A sliding ring locks a winch's drum to its shaft by holding eight balls down. Measure from the flange against which it rests when locked. It slides on a 113.5 mm sleeve. The 15.9 mm balls stand out of the sleeve in rows of four at 22 and 54 mm. Locked, they reach a radius of 56.8 mm and push outward with 10.5 kN each; released, they must be free to reach 62 mm. On return, the ring must press them in again.

A yoke draws the ring back 17.1 mm with two 14.3 mm round pins, which lie at 25 mm when locked and reach in to a radius of 76.5 mm. The yoke's arms stand 86 mm from the axis. A plate at 80.3 mm backs four return springs, 12.5 mm in diameter, on a 144 mm circle; they need 44.3 mm of length when locked. Greased; 300 a year.

Balls bearing on a sliding bore call for a hard skin, so the ring is 16MnCr5, turned, drilled, case-hardened and ground to 113.7 mm.

Two lands in the bore stand over the ball rows and reach 4 mm past the balls' centres toward the flange. Beside each, a 40° ramp leads into a relief of 124.8 mm diameter. Drawn back 17.1 mm, the ring has both rows over reliefs, with 0.4 mm to spare beyond the balls' 62 mm. On the way back the ramps press them in.

The outside is 166 mm, 3 mm clear of the yoke's arms. A groove 15 mm wide and 8 mm deep takes the pins, with 1.5 mm left under them.

At 62 mm long the ring leaves 18.3 mm to the plate, just over its travel. Spring pockets 26 mm deep add up with that gap to the 44.3 mm wanted.

CAD program (OpenSCAD, mm):

```openscad
// Locking ring.

$fn = 96;

EDGE = 0.8;
SLEEVE_D = 113.7;
BALL_ROWS = [22, 54];
RING_D = 166;
RING_L = 62;
RELIEF_D = 124.8;
RELIEF_L = 23;
LAND = 4;
RAMP_ANGLE = 40;
FORK_AT = 25;
FORK_W = 15;
FORK_ROOT = 150;
SPRING_PCD = 144;
SPRING_HOLE = 13.5;
SPRING_DEPTH = 26;

eps = 0.01;

// Two lands stand over the balls; a ramp leads from each into a relief.
module ring_blank() {
    outer = RING_D / 2;
    bore = SLEEVE_D / 2;
    relief = RELIEF_D / 2;
    near = BALL_ROWS[0] - LAND;
    far = BALL_ROWS[1] - LAND;
    ramp = (RELIEF_D - SLEEVE_D) / 2 / tan(RAMP_ANGLE);
    section = [
        [outer - EDGE, 0],
        [outer, EDGE],
        [outer, FORK_AT - FORK_W / 2],
        [FORK_ROOT / 2, FORK_AT - FORK_W / 2],
        [FORK_ROOT / 2, FORK_AT + FORK_W / 2],
        [outer, FORK_AT + FORK_W / 2],
        [outer, RING_L - EDGE],
        [outer - EDGE, RING_L],
        [bore + EDGE, RING_L],
        [bore, RING_L - EDGE],
        [bore, far],
        [relief, far - ramp],
        [relief, far - RELIEF_L],
        [bore, far - RELIEF_L],
        [bore, near],
        [relief, near - ramp],
        [relief, 0],
    ];
    rotate_extrude($fn = 360)
        polygon(section);
}

difference() {
    ring_blank();
    for (a = [45:90:315])
        rotate([0, 0, a])
            translate([SPRING_PCD / 2, 0, RING_L - SPRING_DEPTH])
                cylinder(d = SPRING_HOLE, h = SPRING_DEPTH + eps);
}
```
